Two rubber aprons, each 10 mm thick, butt together at a front corner of the machine's spray hood. This piece lies underneath and keeps the seam closed while they drag over broken concrete.

Measure from the seam, which runs fore and aft, and from the aprons' common front edge.
- Three M8 screws lie 33 mm to the outer side of the seam, at 44, 174 and 299 mm behind the edge.
- Two more lie 44 mm behind the edge: 117 mm to the inner side and 183 mm to the outer side.
- Button heads sit below; washers and nuts above.

Keep it low and free of anything that snags, and inside the front edge. The opposite corner is a mirror image, and one design should serve both. 80 a year.

The screws form a T, so the plate does too. A cross-bar 344 mm wide and 44 deep ties the aprons together at the front, where they catch first. A stem 100 mm wide runs back along the seam.

The stem's screws are all in the outer apron, but its edge reaches 17 mm past the seam and carries the inner apron's edge as well.

All five holes are symmetrical about the stem, so the same plate fits the opposite corner.

I use 3 mm S235, cut by laser and painted. It stands little below the rubber, and its 8 mm corners have no points to catch. Its front edge stays 22 mm behind the aprons' edge, so the rubber meets an obstacle first.

The part in FreeCAD (millimetres):

```python
"""Skirt splice."""

import FreeCAD as App
import Part
from FreeCAD import Vector

CLEAR = {3: 3.4, 4: 4.5, 5: 5.5, 6: 6.6, 8: 9, 10: 11, 12: 13.5, 16: 17.5}
SPLICE_BOLTS = [(968, -325), (968, -450), (968, -580), (1118, -580), (818, -580)]
SPLICE_T = 3


def mirrored(points):
    """Half an outline, closed by its mirror image about u = 0."""
    return points + [(-u, v) for u, v in reversed(points) if u]


def holes(points, d):
    return [Part.makeCylinder(d / 2, SPLICE_T + 2, Vector(u, v, -SPLICE_T - 1)) for u, v in points]


def make_skirt_splice():
    """Under the seam of two aprons, its top at z = 0 and the front toward -y.

    x = 0 is the row of three screws, 33 mm to the outer side of the seam; the aprons' front edge is at y = -624.
    """
    (x, rear), front = SPLICE_BOLTS[0], SPLICE_BOLTS[-1][1]
    outline = mirrored([(50, rear + 20), (50, front + 22), (172, front + 22), (172, front - 22)])
    corners = [Vector(u, v, 0) for u, v in outline]
    face = Part.Face(Part.makePolygon(corners + corners[:1]))
    part = face.extrude(Vector(0, 0, -SPLICE_T))
    upright = [e for e in part.Edges if e.BoundBox.ZLength > SPLICE_T / 2]
    part = part.makeFillet(8, upright)
    return part.cut(holes([(u - x, v) for u, v in SPLICE_BOLTS], CLEAR[8]))


result = make_skirt_splice()
Part.show(result)
```
